The head is the upper front cover of a countertop rice ball machine and carries the operator's controls. Datum: x forward from the seam with the rear housing, y from the middle, z from the counter.

- The frame offers M4 nuts at x 93, y ±110, z 375 and 440. Dealers must reach the screws from the front.
- The top edge ends inside the deck's rim, whose foot is at z 465. Inside, the rim is 301 wide and its front lies at x 115.5.
- Below, a removable cover with its top at z 300.5 pulls straight forward. Behind it, the edge of the fixed inner panel has its top at z 296 and reaches forward to x 8.5.
- A rice spout about 120 wide passes down through the underside, as far forward as x 48.
- It holds a 92 × 72 panel board (holes 82 × 62, six keys, seven lamps), a stop button for a 16 mm hole, and a mains breaker switch with a 28 × 22 cut-out, 34 deep.
- It is wiped wet daily.
- 1,000 a year.

A mains switch sits in this cover, so I choose flame-retardant ABS. At 1,000 a year a mould pays for one shell that holds all the controls. The wall is 3 mm.

Everything is drawn along x. The top edge falls 3° towards the front, so that cavity and core shut on it inside the deck's rim. The two side grips, 7.5 mm deep, run out to the front for the same reason.

The controls sit in a recessed panel at x 107, with 11.6 mm holes for the keys and 5.2 mm for the lamps. Four bosses behind it take the board's screws. The frame screws lie outside the panel, in wells of about 10 mm, where a driver reaches them from the front.

The panel is wiped wet daily. A silicone pad shuts the key holes from behind, but bare lamp holes would let water onto the board, and the mains switch doesn't seal its own cut-out. So a clear polyester film of 70 × 14 mm is stuck over the row of lamps, and reaches at least 4.4 mm past the holes. The switch is worked through a soft, clear polyurethane splash cover. Its catches grip the full 3 mm wall and leave no room for a rim under the bezel, so the cover has a flange, 35 × 43 mm outside, that is stuck to the panel all round the bezel. The panel is moulded smooth, so that both hold.

The underside is at z 302, which leaves 1.5 mm over the removable cover, and then rises at 30°. Behind the cover, a lip steps down to z 296.2, just over the inner panel. A gap 144 mm wide, open to the rear and ending at x 49.5, lets the spout through.

CAD program (build123d, mm):

```python
"""Head."""

import functools
import math
from build123d import *

HALF = 150  # half the width
WALL = 3
SHUT = math.tan(math.radians(3))  # lean of the mouldings' open edges, along which cavity and core shut
COVE = 1.5  # in the mouldings' inside corners
SEAM = 0.7  # half the gap between housing and front
HEAD_FRONT, HEAD_BOW, HEAD_CORNER = 115, 540, 14
HEAD_TOP, HEAD_CAMBER = 471.4, 1.4  # at the seam; the edge falls towards the front, inside the deck's rim
HEAD_WAY = 72  # half the way for the hopper's spout
HEAD_UNDER, CHIN_X, CHIN_SLOPE = 302, 38, 30
GRIP_X, GRIP_Z, GRIP_FLARE, GRIP_DEPTH, GRIP_BLEND = 39.5, (352, 448), (6, 11), 8, 2
FACIA_X, FACIA_HALF, FACIA_Z = 107, 88, (366, 452)
HEAD_SCREWS = [(s * 110, z) for s in (1, -1) for z in (375, 440)]
HEAD_SEAT = 93
PANEL_Z = 410
PANEL_HOLES = (82, 62)
PANEL_X = 96
KEYS = [(y, z) for z in (-16, 2) for y in (-22, 0, 22)]  # from the board's middle
LAMPS = [(9 * k, 22) for k in range(-3, 4)]  # under a clear film, 70 x 14, stuck to the panel
STOP_AT = (68, 410)
ROCKER_AT = (-68, 410)  # under a splash cover, 35 x 43, stuck to the panel
ROCKER = (28, 22.2, 34)  # cut-out and depth of a two-pole breaker switch
STRIP_X, STRIP_TOP = 8.5, 296  # the inner panel's edge between head and base
SPOUT_X = (1.7, 49.5)


def corners(centre, size):
    return [(centre[0] + a * size[0] / 2, centre[1] + b * size[1] / 2) for a in (-1, 1) for b in (-1, 1)]


PANEL_SCREWS = corners((0, PANEL_Z), PANEL_HOLES)
LOW = (Align.CENTER, Align.CENTER, Align.MIN)


def level(z):
    return Plane.XY.offset(z)


def across(x):
    """Sketches in (y, z), facing the nose."""
    return Plane.YZ.offset(x)


def side(y):
    """Sketches in (x, z), facing -y."""
    return Plane.XZ.offset(-y)


def outline(*points):
    """A polygon; a third number rounds that corner."""
    with BuildSketch() as sketch:
        with BuildLine():
            Polyline([p[:2] for p in points], close=True)
        make_face()
        for p in points:
            if len(p) > 2:
                fillet(sketch.vertices().sort_by_distance((p[0], p[1], 0))[0], p[2])
    return sketch.sketch


def pane(x0, x1, y0, y1, r=0):
    return outline(*[(x, y, r) if r else (x, y) for x, y in ((x0, y0), (x1, y0), (x1, y1), (x0, y1))])


def bow(rear, front, half, radius, rear_r, front_r, grow=0, lean=0):
    """A plan with straight sides, which close in by lean towards a bowed front."""
    rear, front, half, radius = rear - grow, front + grow, half + grow, radius + grow
    tip = half - lean
    x = front - radius + math.sqrt(radius**2 - tip**2)
    with BuildSketch() as sketch:
        with BuildLine():
            Polyline((x, tip), (rear, half), (rear, -half), (x, -tip))
            ThreePointArc((x, -tip), (front, 0), (x, tip))
        make_face()
        fillet(sketch.vertices().sort_by(Axis.X)[2:], front_r + grow)
        if rear_r:
            fillet(sketch.vertices().sort_by(Axis.X)[:2], rear_r + grow)
    return sketch.sketch


def prism(plane, sketch, length, mode=Mode.ADD):
    extrude(plane * sketch, length, dir=plane.z_dir, mode=mode)


def taper(planes, *sections, mode=Mode.ADD):
    """A drafted body through (place, sketch) sections; planes is level, across or side."""
    loft([planes(at) * sketch for at, sketch in sections], ruled=True, mode=mode)


def holes(plane, points, d, depth=None):
    with Locations(plane):
        with Locations(*points):
            Hole(d / 2, depth)


def cones(plane, points, d0, d1, length, mode=Mode.ADD):
    with Locations(plane):
        with Locations(*points):
            if d0 == d1:
                Cylinder(d0 / 2, length, align=LOW, mode=mode)
            else:
                Cone(d0 / 2, d1 / 2, length, align=LOW, mode=mode)


@functools.cache
def head_body(inset=0):
    """The head's outer body, or with inset the room inside it."""
    rear, rise = SEAM - inset, math.tan(math.radians(CHIN_SLOPE))
    under, chin = HEAD_UNDER + inset, CHIN_X - inset * 0.27
    lower = [(rear, STRIP_TOP + 0.2 + inset * 0.9), (STRIP_X - inset, STRIP_TOP + 0.3 + inset * 0.9, *[COVE] * (inset > 0)), (STRIP_X - inset, under)]
    with BuildPart() as grip:
        z0, z1 = GRIP_Z
        taper(side, *[(HALF - e - inset / 3, outline((GRIP_X + e * 0.4 - inset, z0 + e * 0.75 - inset, 4 + inset), (125, z0 - GRIP_FLARE[0] * 1.4 + e * 0.75 - inset), (125, z1 + GRIP_FLARE[1] * 1.4 - e * 0.55 + inset), (GRIP_X + e * 0.4 - inset, z1 - e * 0.55 + inset, 4 + inset)))
                      for e in (-2, 26)])
        prism(level(300), bow(0, HEAD_FRONT + 1, HALF - GRIP_DEPTH + 0.4, HEAD_BOW, 0, 20, -inset, 1.1), 200, Mode.SUBTRACT)
        if not inset:  # the floor blends into the three walls
            floor = grip.faces().filter_by(lambda f: f.geom_type != GeomType.BSPLINE and f.normal_at().Y < 0 and f.center().X < HEAD_FRONT - 8)
            fillet(floor.edges().filter_by(lambda e: e.geom_type != GeomType.LINE and e.center().Y > HALF - 25.9), GRIP_BLEND)
    with BuildPart() as body:
        prism(level(290), bow(-10, HEAD_FRONT, HALF, HEAD_BOW, 0, HEAD_CORNER, -inset, 1.1), 200)
        prism(side(160), outline(*lower, (chin, under + 0.4, 12 - inset), (130, under + 0.4 + (130 - chin) * rise), (130, 480), (rear, 480)), 320, Mode.INTERSECT)
        if not inset:
            taper(across, *[(x, outline((-160, z), (0, z + HEAD_CAMBER), (160, z), (160, 490), (-160, 490))) for x, z in ((0, HEAD_TOP), (130, HEAD_TOP - 130 * SHUT))], mode=Mode.SUBTRACT)
        fillet(body.faces().filter_by(lambda f: f.normal_at().Z < -0.8 and f.center().X > 60).edges().filter_by(lambda e: e.center().X > 50 and abs(e.center().Y) < 151), 3.5 - inset)
        skin = body.part.shell()
        add([grip.part, grip.part.mirror(Plane.XZ)], mode=Mode.SUBTRACT)
        rims = body.edges().filter_by(GeomType.BSPLINE).filter_by(lambda e: e.center().Z > z0 - 5 - inset and abs(e.center().Y) > 130 - inset and skin.distance_to(e @ 0.5) < 0.01)
        fillet(rims, COVE if inset else GRIP_BLEND)  # the grips' rims are blended
        z0, z1 = FACIA_Z
        with BuildPart(mode=Mode.SUBTRACT) as facia:
            taper(across, *[(x - inset, pane(-FACIA_HALF - g - inset, FACIA_HALF + g + inset, z0 - g - inset, z1 + g + inset, 6 + g + inset)) for x, g in ((FACIA_X, 0), (FACIA_X + 14, 2))])
            fillet(facia.faces().sort_by(Axis.X)[0].edges(), COVE + inset)
        if inset:
            cones(across(HEAD_SEAT), HEAD_SCREWS, 14, 14.6, 25, Mode.SUBTRACT)
            fillet([edge for wire in body.faces().sort_by(SortBy.AREA).filter_by(lambda f: f.center().X > FACIA_X)[-1].inner_wires() for edge in wire.edges()], COVE)
            cones(across(PANEL_X), PANEL_SCREWS, 6.2, 6.5, 10, Mode.SUBTRACT)
        else:
            cones(across(HEAD_SEAT + WALL), HEAD_SCREWS, 9.4, 10, 25, Mode.SUBTRACT)
    return body.part


def head_way():
    """The way for the hopper's spout."""
    front = SPOUT_X[1]
    mouth = HEAD_WAY + (front + 1) * SHUT
    with BuildPart() as way:
        prism(level(290), outline((-1, -mouth), (front, -HEAD_WAY, 4), (front, HEAD_WAY, 4), (-1, mouth)), 25)
        prism(side(100), outline((-2, STRIP_TOP - 2), (front + 1, HEAD_UNDER), (front + 1, 320), (-2, 320)), 200, Mode.INTERSECT)
    return way.part


with BuildPart() as head:
    add(head_body())
    add(head_body(WALL), mode=Mode.SUBTRACT)
    add(head_way(), mode=Mode.SUBTRACT)
    holes(across(HEAD_SEAT), HEAD_SCREWS, 4.5, 4)
    cones(across(PANEL_X), PANEL_SCREWS, 2.3, 2.3, 9, Mode.SUBTRACT)
    facia = across(FACIA_X)
    holes(facia, [(y, PANEL_Z + z) for y, z in KEYS], 11.6, 4)
    holes(facia, [(y, PANEL_Z + z) for y, z in LAMPS], 5.2, 4)
    holes(facia, [STOP_AT], 16.2, 4)
    y, z = ROCKER_AT
    prism(across(FACIA_X - 4), pane(y - ROCKER[1] / 2, y + ROCKER[1] / 2, z - ROCKER[0] / 2, z + ROCKER[0] / 2), 5, Mode.SUBTRACT)

result = head.part
```
